This link carries a robot's elbow on its shoulder. Datum: shoulder axis, x forward, y left, z up; the elbow axis is at z = 700.

Shoulder reducer: 150 mm hub, face at y = -118, twelve M12 threads on 120 mm. Elbow reducer: 110 mm hub, face at y = -105, twelve M8 on 88 mm, with a 41 mm cable tube on its axis.

On the outer side (-y) come a 160 mm sealing cap at the foot, an elbow cap with six M5 on 140 mm, harness clamps 54 mm wide at z = 255 and 375, and a cable stay near z = 500. Valve-box brackets sit at x = ±90, z = 734. Stop buffers: 60 by 64 mm at x = ±84, z = 200; 34 by 30 mm, 110 mm from the elbow axis.

Peak torques are 1,700 N m at the shoulder and 660 at the elbow. Stiffness comes before weight. 1,500 a year.

Bending stiffness decides the material. Ductile iron is about 2.4 times as stiff as aluminium in the same section, and a cored sand casting gives a closed box without costly tools.

The walls are 9 mm thick. Under the elbow cap, the core stands back to a circle of 190 mm about the elbow axis, which leaves at least 9 mm of iron round the 172 mm cut for the cap's face. With a circle of 160 mm, that cut would leave only about 3.5 mm over the hollow on the foot side, in a strip 6 mm wide. At its waist the box is about 120 by 94 mm. As a plain box it has a section modulus of 114 cm³, so even the full 1,700 N m makes only 15 MPa, before the bevelled outer edges are taken off.

Both reducers bolt on from the outer side, through round wells. The iron under the screw heads is 22 mm thick at the shoulder and 20 at the elbow. Both seats face the same way, so they are bored in one set-up, which keeps the two axes parallel.

A channel 64 mm wide lets the harness lie half sunk in the arm. Notches beside the elbow take its buffers, on shelves cast in their floors. A 6 mm hole at the foot drains the hollow.

CAD program (FreeCAD, mm):

```python
"""Lower arm."""

import math
import FreeCAD as App
import Part
from FreeCAD import Vector


def circle(pcd, count, first=0.0, about=(0, 0)):
    """Places evenly spaced on a pitch circle."""
    turns = [math.radians(first + 360 * k / count) for k in range(count)]
    return [(about[0] + pcd / 2 * math.cos(t), about[1] + pcd / 2 * math.sin(t)) for t in turns]


def polar(radius, angle, about=(0, 0)):
    return circle(2 * radius, 1, angle, about)[0]


def grid(us, vs, about=(0, 0)):
    return [(about[0] + u, about[1] + v) for u in us for v in vs]


CENTRE = [(0, 0)]


class Cut:
    def __init__(self, kind, side, size, start, end, places=CENTRE, frame=App.Placement()):
        self.kind, self.side, self.size = kind, side, size
        self.start, self.end = start, end
        self.places, self.frame = places, frame


PITCH = {3: 0.5, 4: 0.7, 5: 0.8, 6: 1.0, 8: 1.25, 10: 1.5, 12: 1.75, 16: 2.0, 20: 1.5}
LEAD_IN = 0.5
STOCK = 3  # left on a casting's face for machining
DRILL_POINT = 140
MARK_DEPTH = 2  # each axis has a pair of zero marks, on which its turn counter is set: grooves in castings, dots in turned faces
LOWER_ARM = 700
RANGES = ((-180, 180), (-95, 155), (-180, 75), (-400, 400), (-120, 120), (-400, 400))
OVERRUN = 2  # degrees from the end of a range to its buffer
REDUCER_2 = {"hub": 150, "output": (120, 12, 12)}
REDUCER_3 = {"hub": 110, "rim": 160, "output": (88, 12, 8)}
OUTPUT_2 = -118
OUTPUT_3 = -105


def ring_of(pattern, about=(0, 0)):
    return circle(pattern[0], pattern[1], 180 / pattern[1], about)


CLAMP = (20, 54, 36, 40)  # a harness clamp's length, width, height and distance of screws
CLAMP_SCREWS = (-CLAMP[3] / 2, CLAMP[3] / 2)
ARM_CLAMPS, ARM_PAD = [(0, 255), (0, 375)], -187
STAY_Z = 528
STAY_PAD = -208
STAY_W = 20
STAY_FOOT = 48
STAY_HOLES = grid((-39, -24), (0,))
STAY_SCREWS = [(0, STAY_Z + x) for x, _ in STAY_HOLES]
DRUM_D = 276
ELBOW = (0, LOWER_ARM)
ARM_ROWS = [(10, -106, 106, -203, -119, 9, 20), (110, -94, 94, -205, -118, 9, 21), (220, -74, 74, -206, -116, 9, 25), (360, -62, 62, -206, -114, 9, 33),
            (510, -60, 60, -207, -113, 9, 40), (610, -70, 70, -206, -112, 9, 40), (690, -84, 84, -197, -112, 9, 30)]
ARM_WALL = 9
ARM_CHANNEL = [(z, -32, 32, -250, floor, 5) for z, floor in ((118, -210), (210, -188), (240, -184), (390, -184), (430, -190), (500, -211))]  # the harness lies in it
LOWER_HUB = [(0, -112), (206, -112), (220, -119), (220, -182), (208, -194), (180, -208), (0, -208)]
UPPER_HUB = [(0, -88), (176, -88), (178, -150), (178, -168), (170, -186), (164, -203), (0, -203)]
HUB_PAD = (184, -104, -130, 28, 72)  # raised on the upper hub: diameter, span, and the angles of its ends
WELL_2, WELL_3, CAP_Y = -140, -125, -200  # the faces under the reducers' screws, and under the elbow cap
BUFFER, BUFFER_Z, BUFFER_X, BUFFER_Y = (60, 64, 27), 200, 84, -148
ELBOW_LUG = (95, 126, 9.5)
ELBOW_LUG_ANGLE = 90 + sum(RANGES[2]) / 2
ELBOW_BUFFER, ELBOW_BUFFER_R, ELBOW_BUFFER_Y = (34, 30, 24), 110, -115
ELBOW_BUFFER_DIP = RANGES[2][1] + OVERRUN + ELBOW_LUG[2] - ELBOW_LUG_ANGLE
ELBOW_BUFFER_SEATS = [App.Placement(Vector(0, 0, LOWER_ARM), App.Rotation(Vector(0, 1, 0), s * ELBOW_BUFFER_DIP))
                      * App.Placement(Vector(s * ELBOW_BUFFER_R, ELBOW_BUFFER_Y, -ELBOW_BUFFER[2]), App.Rotation()) for s in (1, -1)]
BRACKET_X = 90
BRACKET_Y = -152
BRACKET_W = 40
BRACKET_FOOT = 722
BRACKET_SCREWS = grid((-10, 10), (0,), (BRACKET_Y, BRACKET_FOOT + 12))
ARM_CUTS = [
    Cut("bore", "+Y", 214, -112, -115),
    Cut("seat", "+Y", REDUCER_2["hub"], -115, OUTPUT_2),
    Cut("drill", "+Y", 13.5, OUTPUT_2, WELL_2 - 4, ring_of(REDUCER_2["output"])),
    Cut("bore", "+Y", REDUCER_3["rim"] + 4, -88, -102, [ELBOW]),
    Cut("seat", "+Y", REDUCER_3["hub"], -102, OUTPUT_3, [ELBOW]),
    Cut("seat", "+Y", 41, OUTPUT_3, WELL_3 - 4, [ELBOW]),
    Cut("drill", "+Y", 9, OUTPUT_3, WELL_3 - 4, ring_of(REDUCER_3["output"], ELBOW)),
    Cut("seat", "-Y", 160, -208, -196),
    Cut("bore", "-Y", 144, WELL_2 - STOCK, WELL_2),
    Cut("bore", "-Y", 172, -208, CAP_Y, [ELBOW]),
    Cut("bore", "-Y", 108, WELL_3 - STOCK, WELL_3, [ELBOW]),
    Cut("tap", "-Y", 5, CAP_Y, CAP_Y + 11, circle(140, 6, 0, ELBOW)),
    Cut("pocket", "-Y", (60, 32, 7), ARM_PAD - STOCK, ARM_PAD, ARM_CLAMPS),
    Cut("tap", "-Y", 5, ARM_PAD, ARM_PAD + 14, [p for at in ARM_CLAMPS for p in grid(CLAMP_SCREWS, (0,), at)]),
    Cut("tap", "-Y", 6, STAY_PAD, STAY_PAD + 16, STAY_SCREWS),
    Cut("tap", "+X", 6, BUFFER_X, BUFFER_X - 15, [(BUFFER_Y, BUFFER_Z)]),
    Cut("tap", "-X", 6, -BUFFER_X, 15 - BUFFER_X, [(BUFFER_Y, BUFFER_Z)]),
    Cut("tap", "+X", 6, BRACKET_X, BRACKET_X - 14, BRACKET_SCREWS),
    Cut("tap", "-X", 6, -BRACKET_X, 14 - BRACKET_X, BRACKET_SCREWS),
    *(Cut("tap", "+Z", 6, 0, -14, frame=place) for place in ELBOW_BUFFER_SEATS),
    Cut("drill", "-Z", 6, -110, -72, [(0, -170)]),  # it drains the arm
]


def across(axis, level, place=(0, 0)):
    """A point on the plane across an axis; its coordinates there are the other two axes, in order."""
    u, v = place
    return {"X": Vector(level, u, v), "Y": Vector(u, level, v), "Z": Vector(u, v, level)}[axis]


def way(side):
    return Vector(*[(side[-1] == a) * (-1 if side[0] == "-" else 1) for a in "XYZ"])


def seat(side, level, place=(0, 0)):
    """Where a piece lies whose own z points to that side."""
    x, z = way("Y" if side[-1] == "X" else "X"), way(side)
    return App.Placement(across(side[-1], level, place), App.Rotation(x, z.cross(x), z, "ZXY"))


def placed(shape, place):
    return shape.transformed(place.toMatrix())


def outline(corners, radius=0):
    """A closed wire round the corners, which may be rounded."""
    if not radius:
        return Part.makePolygon([*corners, corners[0]])
    arcs = []
    for i, corner in enumerate(corners):
        back = (corners[i - 1] - corner).normalize()
        ahead = (corners[(i + 1) % len(corners)] - corner).normalize()
        middle = (back + ahead).normalize()
        half = back.getAngle(ahead) / 2
        reach = radius / math.tan(half)
        arcs.append(Part.Arc(corner + back * reach, corner + middle * (radius / math.sin(half) - radius), corner + ahead * reach))
    edges = []
    for arc, following in zip(arcs, [*arcs[1:], arcs[0]]):
        edges += [arc.toShape(), Part.LineSegment(arc.EndPoint, following.StartPoint).toShape()]
    return Part.Wire(edges)


def rod(d, start, end, place=(0, 0)):
    """A cylinder along y."""
    return Part.makeCylinder(d / 2, abs(end - start), across("Y", min(start, end), place), Vector(0, 1, 0))


def prism(axis, points, start, end, radius=0):
    face = Part.Face(outline([across(axis, start, p) for p in points], radius))
    return face.extrude(way(axis) * (end - start))


def slab(axis, size, start, end, place=(0, 0)):
    """size: width, height and, if the corners are round, their radius."""
    width, height, *radius = size
    u, v = place
    points = [(u - width / 2, v - height / 2), (u + width / 2, v - height / 2),
              (u + width / 2, v + height / 2), (u - width / 2, v + height / 2)]
    return prism(axis, points, start, end, *radius)


def spun(points, place):
    """A body of revolution through (diameter, level)."""
    section = Part.Face(outline([Vector(d / 2, 0, level) for d, level in points]))
    return placed(section.revolve(Vector(0, 0, 0), Vector(0, 0, 1), 360), place)


def even(rows, count=11):
    """Rows at even steps, on curves that pass through the given ones and never overshoot them."""
    rates = [[(v - u) / (b[0] - a[0]) for u, v in zip(a, b)] for a, b in zip(rows, rows[1:])]
    slopes = [rates[0], *([2 * p * q / (p + q) if p * q > 0 else 0 for p, q in zip(a, b)] for a, b in zip(rates, rates[1:])), rates[-1]]
    for i in range(count):
        level = rows[0][0] + (rows[-1][0] - rows[0][0]) * i / (count - 1)
        k = sum(row[0] <= level for row in rows[1:-1])
        h = rows[k + 1][0] - rows[k][0]
        t = (level - rows[k][0]) / h
        yield [(1 + 2 * t) * (1 - t) ** 2 * a + t * (1 - t) ** 2 * h * p + t * t * (3 - 2 * t) * b + t * t * (t - 1) * h * q
               for a, b, p, q in zip(rows[k], rows[k + 1], slopes[k], slopes[k + 1])]


def flow(rows, wall=0):
    """A smooth body through its rows; with a wall, the room inside it."""
    sections = []
    for level, u0, u1, v0, v1, radius, *bevel in even(rows):
        u0, u1, v0, v1 = u0 + wall, u1 - wall, v0 + wall, v1 - wall
        low = [(u0, v0), (u1, v0)]
        if bevel:
            b = bevel[0] - wall / 2
            low = [(u0, v0 + b), (u0 + 0.75 * b, v0), (u1 - 0.75 * b, v0), (u1, v0 + b)]
        corners = [Vector(u, v, level) for u, v in (*low, (u1, v1), (u0, v1))]
        sections.append(outline(corners, max(radius - wall, 4)))
    return Part.makeLoft(sections, True, False, False, 8)


def hole_section(cut):
    """(diameter, z) of a round cut, with z = 0 at its mouth."""
    d, depth = cut.size, abs(cut.end - cut.start)
    if cut.kind == "bore":
        return [(0, 0), (d, 0), (d, -depth), (0, -depth)]
    if cut.kind == "seat":
        return [(0, 0), (d + 2 * LEAD_IN, 0), (d, -LEAD_IN), (d, -depth), (0, -depth)]
    pitch = PITCH[d] if cut.kind == "tap" else 0
    core, deep = round(d - pitch, 1), depth + 2.5 * pitch  # the drill goes ahead of a tap
    point = core / 2 / math.tan(math.radians(DRILL_POINT / 2))
    return list(dict.fromkeys([(0, 0), (d, 0), (d, -depth), (core, -depth), (core, -deep), (0, -deep - point)]))


def machine(piece, cuts):
    tools = []
    for cut in cuts:
        for place in cut.places:
            if cut.kind == "pocket":
                tools.append(slab(cut.side[1], cut.size, cut.start, cut.end, place))
            else:
                tools.append(spun(hole_section(cut), cut.frame * seat(cut.side, cut.start, place)))
    return piece.cut(tools).removeSplitter()


def zero_mark(place, length):
    """A V-groove along x of that place."""
    vee = [(0, -MARK_DEPTH), (2 * MARK_DEPTH, MARK_DEPTH), (-2 * MARK_DEPTH, MARK_DEPTH)]
    return placed(prism("X", vee, -length / 2 - 1, length / 2 + 1), place)


def lower_arm_casting():
    length, width, _ = ELBOW_BUFFER

    # for the elbow's buffers and the lug that meets them
    notch = slab("Z", (70, width + 4), 0, 80)
    notches = [placed(notch, place).cut(rod(180, -90, -140, ELBOW)) for place in ELBOW_BUFFER_SEATS]

    room = flow(ARM_ROWS, ARM_WALL)
    room = room.cut(flow(ARM_CHANNEL, -ARM_WALL))
    room = room.cut(rod(176, -100, WELL_2 - STOCK - 2))
    room = room.cut(rod(132, -100, WELL_3 - STOCK - 2, ELBOW))
    room = room.cut(rod(186, -184, -220))
    room = room.cut(rod(190, -180, -220, ELBOW))  # keeps a full wall round the cut for the elbow cap's face
    lining = slab("Z", (80, width + 4 + 2 * ARM_WALL, 6), -ARM_WALL, 86)
    room = room.cut([placed(lining, place) for place in ELBOW_BUFFER_SEATS])

    d, start, end, *angles = HUB_PAD
    hub_pad = prism("Y", [polar(d / 2 - 8, angles[0], ELBOW), *(polar(d, a, ELBOW) for a in angles), polar(d / 2 - 8, angles[1], ELBOW)], start, end)
    hub_pad = hub_pad.common(rod(d, start, end, ELBOW))

    arm = flow(ARM_ROWS).cut(flow(ARM_CHANNEL))
    pointer = [(7, -120), (2.5, UPPER_HUB[0][1]), (-2.5, UPPER_HUB[0][1]), (-7, -120)]
    for boss in (
        spun(LOWER_HUB, seat("+Y", 0)),
        spun(UPPER_HUB, seat("+Y", 0, ELBOW)),
        slab("X", (BUFFER[0] + 2, BUFFER[1] + 2, 5), -BUFFER_X, BUFFER_X, (BUFFER_Y, BUFFER_Z)),
        slab("X", (BRACKET_W, 26, 5), -BRACKET_X, BRACKET_X, (BRACKET_Y, BRACKET_FOOT + 12)),
        slab("X", (30, 44, 4), 50, 76, (-132, 606)),  # a pad for a calibration tool, left as cast; the front notch cuts its width from 30 to 15
        hub_pad,
        prism("Z", pointer, DRUM_D / 2 - 4, DRUM_D / 2 + 8),  # the pointer to the zero mark of axis 2
    ):
        arm = arm.fuse(boss)
    arm = arm.cut(zero_mark(seat("-X", -88, (-97, LOWER_ARM)), 20))
    for place in ARM_CLAMPS:
        arm = arm.fuse(slab("Y", (52, 24, 5), -166, ARM_PAD - STOCK, place))
    arm = arm.fuse(slab("Y", (STAY_W + 4, STAY_FOOT, 5), -200, STAY_PAD, (0, STAY_Z - STAY_FOOT / 2 - 2)))
    arm = arm.removeSplitter()
    arm = arm.cut([room, *notches])
    shelf = slab("Z", (length + 2, width + 1, 4), -20, 0)
    arm = arm.fuse([placed(shelf, place) for place in ELBOW_BUFFER_SEATS]).removeSplitter()
    arm = arm.cut(rod(150, WELL_2 - STOCK, -220))
    return arm.cut(rod(114, WELL_3 - STOCK, -220, ELBOW))


blank = lower_arm_casting()

result = machine(blank, ARM_CUTS)
Part.show(result)
```
